Four landing legs of a crop-spraying drone meet the underside of a flat frame plate. Design the fitting that joins one leg to it; with four to a craft we need 2,000 a year.

Datum: the point where the leg's axis meets the plate's underside. The leg is an 18 mm tube with a 15.6 mm bore, cut to length as you like, splayed 22.5° outward from the vertical. An M3 bolt crosses it 36 mm down its axis, fore and aft. Two M4 screws come square through the plate, 17 mm fore and aft of the datum, and reach 11 mm below it.

The body's plastic floor lies 6.8 to 9 mm below the plate. Its opening there is 54 mm fore and aft by 32 mm across, centred on the leg, and a sponge ring must seal the gap all round.

In a climb the tank, which hangs on the legs, pulls with up to 200 N on each. A hard landing pushes with 550 N. Spray and wash-down.

The fitting turns a flat plate into a 22.5° leg. I build it along the leg and cut its top at that angle, so it lies flush on the plate.

The head is an oblong, 48 x 24 mm, running 15 mm down the leg. It keeps the same outline where it passes the plastic floor, so the sponge meets a smooth oval with about 3 mm of gap all round. Its length leaves room for both M4 threads outside the leg's bore; they run square to the plate, right through the head.

Below, the body shrinks to 23 mm round the leg. The bore is 18.1 mm and ends 10 mm below the datum, which gives 38 mm of grip. The tube stands on the bottom of the bore, so a hard landing does not load the cross bolt; that only takes the 200 N pull.

It is milled from 6061-T6 in three positions, upright, tilted and on its side for the cross bolt's hole, then anodised.

The model, in CadQuery:

```python
"""Leg socket. z runs up the leg; the top is cut to lie on the frame plate."""

import cadquery as cq

GEAR_D = 18
SPLAY = 22.5
LEG_SOCKET_D, LEG_SOCKET_L, LEG_HEAD_L, LEG_SEAT, LEG_BOLT_AT, LEG_SCREW_Y = 23, 48, 15, 10, 36, 17  # the head reaches through the sponge ring in the body's floor

top = cq.Plane.named("XY").rotated((0, SPLAY, 0))

head = (
    cq.Workplane("XY", origin=(0, 0, -LEG_HEAD_L))
    .slot2D(2 * LEG_SCREW_Y + 14, LEG_SOCKET_D + 1, 90)
    .extrude(2 * LEG_HEAD_L)
)
socket = (
    cq.Workplane("XY", origin=(0, 0, -LEG_SOCKET_L))
    .circle(LEG_SOCKET_D / 2)
    .extrude(LEG_SOCKET_L - LEG_HEAD_L)
)
above = cq.Workplane(top).rect(100, 100).extrude(4 * LEG_HEAD_L)

r = GEAR_D / 2 + 0.05
bore = (
    cq.Workplane("XZ")
    .polyline([
        (0, -LEG_SOCKET_L),
        (r + 0.5, -LEG_SOCKET_L),
        (r, 0.5 - LEG_SOCKET_L),
        (r, -LEG_SEAT),
        (0, -LEG_SEAT),
    ])
    .close()
    .revolve(360, (0, 0, 0), (0, 1, 0))
)
bolt = (
    cq.Workplane("XZ", origin=(0, 0, -LEG_BOLT_AT))
    .circle(3.1 / 2)
    .extrude(GEAR_D, both=True)
)
screws = (
    cq.Workplane(top)
    .pushPoints([(0, -LEG_SCREW_Y), (0, LEG_SCREW_Y)])
    .circle(4 / 2)
    .extrude(-2 * LEG_HEAD_L)
)

result = head.union(socket).cut(above).cut(bore).cut(bolt).cut(screws)
```
